Three springy strips link a fixed collar to a sliding disc on a governor shaft. Each carries a weight in its middle. As the weights fly out, the strips must draw the disc along.

Take one strip's midpoint as datum. Its ends lie on flats 5.5 mm from the shaft's axis, 6.3 mm wide, each with an M2 screw, 50 mm apart at rest. The flats reach from 20.5 to 29 mm on the collar's side and from 10 to 30 mm on the disc's. The weight has a flat seat 20.5 mm across and an M2.5 screw that enters from the shaft side; head and washer take 2.3 mm. The shaft is 5 mm thick.

At 1,053 rpm a weight pulls with about 4.5 N, and the disc should then have moved roughly 0.8 mm. Oily air, constant small flexing. 60,000 pieces a year.

A straight strip hardly shortens when its middle first moves out, so the disc would barely respond. I give the strip a 5 mm bow beforehand. Its two sloping parts rise 5 mm over 17 mm, about 16°. Each millimetre the weight moves out then draws the disc about 2 × 5 / 17 = 0.6 mm, so 0.8 mm of disc travel takes some 1.3 mm at the weight.

The bow also lifts the weight's screw head well clear of the shaft. The middle 6.7 mm is flat for the weight, and the ends are flat from 22.7 to 28.5 mm to lie on their seats. All four bends have an 8 mm radius, gentle for a strip that flexes all the time.

The strip is spring steel, 0.23 mm thick and 5.5 mm wide, with rounded corners. Holes are 2.2 mm at the ends and 2.7 mm in the middle. One stamping tool pierces, cuts and bends it. The exact travel is to be tested.

The part in FreeCAD (millimetres):

```python
"""Leaf. Along x, with its ends on z = 0."""

from math import atan2, sin, tan
import FreeCAD as App
import Part
from FreeCAD import Vector

LEAF_W = 5.5
LEAF_T = 0.23
LEAF_HOLE = 25
LEAF_END = 28.5
LEAF_KNEES = (4.5, 21.5)
LEAF_BOW = 5
LEAF_BEND = 8


def rounded(corners):
    """A face on y = 0 from corners (x, z) or (x, z, radius)."""
    points = [Vector(c[0], 0, c[1]) for c in corners]
    starts, ends, arcs = [], [], []
    for i, corner in enumerate(corners):
        point = points[i]
        start = end = point
        arc = None
        if len(corner) == 3:
            r = corner[2]
            back = (points[i - 1] - point).normalize()
            ahead = (points[(i + 1) % len(points)] - point).normalize()
            half = back.getAngle(ahead) / 2
            start = point + back * (r / tan(half))
            end = point + ahead * (r / tan(half))
            middle = point + (back + ahead).normalize() * (r / sin(half) - r)
            arc = Part.Arc(start, middle, end).toShape()
        starts.append(start)
        ends.append(end)
        arcs.append(arc)
    edges = []
    for i, arc in enumerate(arcs):
        if arc:
            edges.append(arc)
        edges.append(Part.LineSegment(ends[i], starts[(i + 1) % len(starts)]).toShape())
    return Part.Face(Part.Wire(edges))


LEAF_SLOPE = atan2(LEAF_BOW, LEAF_KNEES[1] - LEAF_KNEES[0])

shift = LEAF_T * tan(LEAF_SLOPE / 2)
under = [(LEAF_KNEES[0], LEAF_BOW, LEAF_BEND), (LEAF_KNEES[1], 0, LEAF_BEND + LEAF_T), (LEAF_END, 0)]
over = [(LEAF_END, LEAF_T), (LEAF_KNEES[1] + shift, LEAF_T, LEAF_BEND), (LEAF_KNEES[0] + shift, LEAF_BOW + LEAF_T, LEAF_BEND + LEAF_T)]
profile = rounded(under + over + [(-x, *rest) for x, *rest in (under + over)[::-1]])
profile.translate(Vector(0, LEAF_W / 2, 0))
leaf = profile.extrude(Vector(0, -LEAF_W, 0))
upright = [e for e in leaf.Edges if abs(e.tangentAt(e.FirstParameter).z) > 0.999]
leaf = leaf.makeFillet(1, upright)
leaf = leaf.cut(Part.makeCylinder(1.35, 10))
for x in (-LEAF_HOLE, LEAF_HOLE):
    leaf = leaf.cut(Part.makeCylinder(1.1, 20, Vector(x, 0, -10)))

result = leaf
Part.show(result)
```
